A vacuum gripper lifts cartons by their tops. The plate closes its vacuum room and feeds a foam face with open cells.

Datum: the tool's axis.

- The gripper body's rim is 176 x 315 mm with 34 mm corners, from y = −195 to 120. It is 17 wide round an open room, has a soft gasket, 4 wide, along its inner edge, and may be drilled for screws.
- The foam is glued to the plate's other side, and may be notched for screw heads. Its fifteen cells, 34 x 45 mm, lie at x = −44, 0 and 44, and at y = −147.5 to 72.5 in steps of 55.
- Each cell needs its own air way. A cell that misses the carton must not spoil the vacuum in the others.
- 0.6 bar of vacuum, on and off at every pick, millions of times. A small multi-stage ejector, 30 x 85 x 30 mm, makes it inside the room.
- Low weight; 60 a year.

The plate spans a room of 142 x 281 mm. If the full 0.6 bar acts on it, the bending stress in 4 mm is 0.61 x 0.06 x 142² / 4² = 46 MPa, and at most 2.7 x 46 = 124 MPa at the rim of a 1 mm hole. As that swings from nought, it is 62 either way about a mean of 62. 6061-T6 bears some 95 MPa either way over millions of cycles, and breaks at 310, so 62 / 95 + 62 / 310 = 0.85 is still below 1. At 3 mm the plain stress would already be 82, and the hole rims would crack. Aluminium keeps it to about 0.6 kg.

Each cell gets one 1 mm hole in its middle, which throttles it when it misses the carton. At 0.6 bar each mm² lets in about 0.16 l/s of free air. Through a 3 mm hole an uncovered cell would leak 7.1 x 0.16 = 1.1 l/s, or 68 l/min. So small an ejector draws less than that at 0.6 bar, and one missed cell would spoil the vacuum in the others. Through 1 mm it leaks a ninth of that, some 7.5 l/min, which the ejector can keep up with, while a covered cell still empties in about 0.3 s.

The outline is laser cut flush with the body. The fifteen holes are drilled, because a laser's rough edge would start fatigue cracks. Eight 4.5 mm screw holes lie over the rim, outside the gasket, so they don't leak into the room.

The part in build123d (millimetres):

```python
"""Suction plate."""

import math
from collections import namedtuple
from build123d import *

PX = (1, 0, 0)
PY = (0, 1, 0)
NY = (0, -1, 0)
PZ = (0, 0, 1)
COUNTERBORE = {3: 6.5, 4: 8, 5: 10, 6: 11, 8: 15, 10: 18, 12: 20, 16: 26, 20: 33}
ON_TOP, BELOW = (Align.CENTER, Align.CENTER, Align.MIN), (Align.CENTER, Align.CENTER, Align.MAX)
Holes = namedtuple("Holes", "at out d depth kind size sink pitch through", defaults=(False,))
Seat = namedtuple("Seat", "at out d depth lead", defaults=(0,))
Pad = namedtuple("Pad", "at out corners stock", defaults=(12,))
Window = namedtuple("Window", "at out corners depth")
Rebate = namedtuple("Rebate", "at out inner d depth")


def drilled(at, out, d, depth):
    return Holes(at, out, d, depth, "drill", 0, 0, 0)


def polar(radius, angle):
    return radius * math.cos(math.radians(angle)), radius * math.sin(math.radians(angle))


def across(at, out):
    """The plane through at, square to an axis; sketches on it are in (x, y), (x, z) or (y, z)."""
    return Plane(at, *((PX, PZ) if out[2] else (PX, NY) if out[1] else (PY, PX)))


def spots(at, out, places):
    return [tuple(across(at, out).from_local_coords(p)) for p in places]


def grid(us, vs):
    return [(u, v) for u in us for v in vs]


def oblong(u0, u1, v0, v1, r):
    """The corner circles of a rounded rectangle."""
    return [(u0 + r, v0 + r, r), (u1 - r, v0 + r, r), (u1 - r, v1 - r, r), (u0 + r, v1 - r, r)]


def hull(corners, grow=0):
    """The face inside a band laid anticlockwise round the circles (u, v, radius)."""
    circles = [(Vector(u, v), r + grow) for u, v, r in corners]
    if len(circles) == 1:
        return Face(Wire.make_circle(circles[0][1], Plane(circles[0][0])))
    pairs = list(zip(circles, circles[1:] + circles[:1]))
    normals = [math.degrees(math.atan2((q - p).Y, (q - p).X) - math.acos((r - s) / (q - p).length)) for (p, r), (q, s) in pairs]
    edges = []
    for k, ((p, r), (q, s)) in enumerate(pairs):
        wrap = (normals[k] - normals[k - 1]) % 360
        edges.append(Edge.make_three_point_arc(*(p + Vector(polar(r, normals[k] - wrap * part)) for part in (1, 0.5, 0))))
        edges.append(Edge.make_line(p + Vector(polar(r, normals[k])), q + Vector(polar(s, normals[k]))))
    return Face(Wire(edges))


def broken(outline):
    """The outline with each corner (u, v, chamfer) broken."""
    points = []
    for k, (u, v, *size) in enumerate(outline):
        if size and size[0]:
            for a, b, *_ in (outline[k - 1], outline[(k + 1) % len(outline)]):
                part = size[0] / math.hypot(a - u, b - v)
                points.append((u + (a - u) * part, v + (b - v) * part))
        else:
            points.append((u, v))
    return points


def polygon(outline):
    return Face(Wire.make_polygon(broken(outline)))


def turn(outline, at=(0, 0, 0), out=PZ, mode=Mode.ADD):
    """Revolves an outline of (radius, height) about the axis out."""
    plane = Plane(at, z_dir=out)
    revolve(Plane(at, plane.x_dir, -plane.y_dir) * polygon(outline), Axis(at, out), mode=mode)


def sleeve(bore, outside, z0, z1, lead=0):
    """The outline of a plain ring."""
    return [(bore / 2, z0, lead), (outside / 2, z0, lead), (outside / 2, z1, lead), (bore / 2, z1, lead)]


def prism(face, at, out, length, mode=Mode.ADD):
    extrude(across(at, out) * face, length, dir=out, mode=mode)


def machine(features):
    """Cuts faces, windows, seats and holes into the part that is being built."""
    for f in features:
        if isinstance(f, Pad):
            prism(hull(f.corners), f.at, f.out, f.stock, Mode.SUBTRACT)
        elif isinstance(f, Window):
            prism(hull(f.corners), f.at, f.out, -f.depth, Mode.SUBTRACT)
        elif isinstance(f, Rebate):
            turn(sleeve(f.inner, f.d, -f.depth, 0), f.at, f.out, Mode.SUBTRACT)
        elif isinstance(f, Seat):
            r = f.d / 2
            turn([(0, 0), *([(r + f.lead, 0), (r, -f.lead)] if f.lead else [(r, 0)]), (r, -f.depth), (0, -f.depth)], f.at, f.out, Mode.SUBTRACT)
        else:
            with Locations(*(Plane(p, z_dir=f.out) for p in f.at)):
                Cylinder(f.d / 2, f.depth + 3 * f.pitch, align=BELOW, mode=Mode.SUBTRACT)
                if f.kind == "tap":
                    Cylinder(f.size / 2, f.depth, align=BELOW, mode=Mode.SUBTRACT)
                if f.sink:
                    Cylinder(COUNTERBORE[f.size] / 2, f.sink, align=ON_TOP, mode=Mode.SUBTRACT)


GRIPPER = oblong(-88, 88, -195, 120, 34)
SUCTION_T = 4
GRIPPER_SCREWS = [*grid((-80, 80), (-155, -37, 80)), (0, -187), (0, 112)]
SUCTION_HOLES = grid((-44, 0, 44), [55 * k - 147.5 for k in range(5)])
SUCTION_SCREWS = drilled(spots((0, 0, SUCTION_T), PZ, GRIPPER_SCREWS), PZ, 4.5, SUCTION_T)
SUCTION_CUTS = [SUCTION_SCREWS, drilled(spots((0, 0, SUCTION_T), PZ, SUCTION_HOLES), PZ, 1, SUCTION_T)]  # so small that they throttle a cell that misses the carton
face = hull(GRIPPER)
thickness = SUCTION_T
cuts = SUCTION_CUTS

with BuildPart() as plate:
    prism(face, (0, 0, 0), PZ, thickness)
    machine(cuts)

result = plate.part
```
